A telescoping mast holds a stereo camera above a rover. This is its upper section, which slides into a fixed lower tube.

Datum: the top edge of the lower tube, whose bore is 39 mm.

- A collar from 0 to 20 mm above the datum guides this part in a 38.2 mm bore; a wing screw presses on it there.
- An M6 bolt passes right through both tubes 58 mm below the datum.
- The top end lies 394 mm above the datum and takes a plug, turned to suit, that carries the camera head of about 1 kg.
- A small box is clamped round it at 296 mm, in a 38.3 mm ring.
- Loads: someone may pull on the top with 100 N; driving shocks reach 30 N at the camera, 450 mm above the collar.
- It should be light and must not reflect sun into the lenses. One a year.

The guides call for a 38 mm outside diameter, a stock tube size, so only wall, length and material are open.

A pull of 100 N at the top bends the tube at the collar with about 38 N m. With a 2 mm wall that is 20 MPa. A 30 N shock at the camera bends it about 0.5 mm, small enough for a steady picture, and the tube weighs only about 0.3 kg.

I let it reach 120 mm into the lower tube, which makes it 514 mm long. The collar and the foot then share the bending as a couple over some 130 mm, with about 400 N at the collar and 300 N at the foot, and the foot runs 62 mm past the bolt. The bolt's holes are 6.1 mm, a close fit, so the head cannot turn on the mast.

A bare 38 mm foot has 0.5 mm of play all round in the 39 mm bore. A shock that overcomes the wing screw then rocks the camera up to 1.7 mm each way along the bolt, too much for a steady picture. So the foot carries a 20 mm wide band of 0.5 mm hard plastic, glued on and rubbed down to 38.9 mm to slide in the bore. The 0.05 mm that is left all round lets the camera rock less than 0.2 mm each way. The band will not pass the collar, so the collar goes over this tube before it is fixed to the lower one.

It is sawn from 6061 tube, cross-drilled and painted matt black against glare.

The model, in build123d:

```python
"""Upper mast. z = 0 is its foot, 120 mm below the datum; TOP_FOOT, MAST_TOP and MAST_PIN_Z are heights above the ground."""

from build123d import *

X = Vector(1, 0, 0)
ON_BASE = (Align.CENTER, Align.CENTER, Align.MIN)
TOP_D, TOP_WALL, TOP_FOOT, MAST_TOP, MAST_PIN_Z, MAST_PIN_HOLE = 38, 2, 1150, 1664, 1212, 6.1
BAND_D, BAND_W = 38.9, 20  # hard plastic, glued round the foot; it slides in the lower tube's 39 mm bore


def facing(at, normal, x_dir=None):
    """A place whose z axis is the normal."""
    return Location(Plane(origin=at, z_dir=normal) if x_dir is None else Plane(origin=at, x_dir=x_dir, z_dir=normal))


def rods(diameter, spots, along, length, mode=Mode.ADD):
    with Locations(*[facing(at, along) for at in spots]):
        Cylinder(diameter / 2, length, align=ON_BASE, mode=mode)


def holes(diameter, spots, along, depth):
    rods(diameter, spots, along, depth, Mode.SUBTRACT)


def half_section(points, rounds=()):
    """A half section (radius, z) to revolve; rounds: (corner number, radius)."""
    with BuildSketch(Plane.XZ) as sketch:
        Polygon(*points, align=None)
        for k, radius in rounds:
            fillet(sketch.vertices().sort_by_distance((*points[k], 0))[0], radius)
    return sketch.sketch


def ring(inside, outside, low, high):
    return half_section([(inside / 2, low), (outside / 2, low), (outside / 2, high), (inside / 2, high)])


def tube(diameter, wall, length):
    with BuildPart() as part:
        revolve(ring(diameter - 2 * wall, diameter, 0, length), Axis.Z)
    return part.part


with BuildPart() as part:
    add(tube(TOP_D, TOP_WALL, MAST_TOP - TOP_FOOT))
    revolve(ring(TOP_D, BAND_D, 0, BAND_W), Axis.Z)  # the band, drawn as one with the tube
    holes(MAST_PIN_HOLE, [(-TOP_D / 2, 0, MAST_PIN_Z - TOP_FOOT)], X, TOP_D)

result = part.part
```
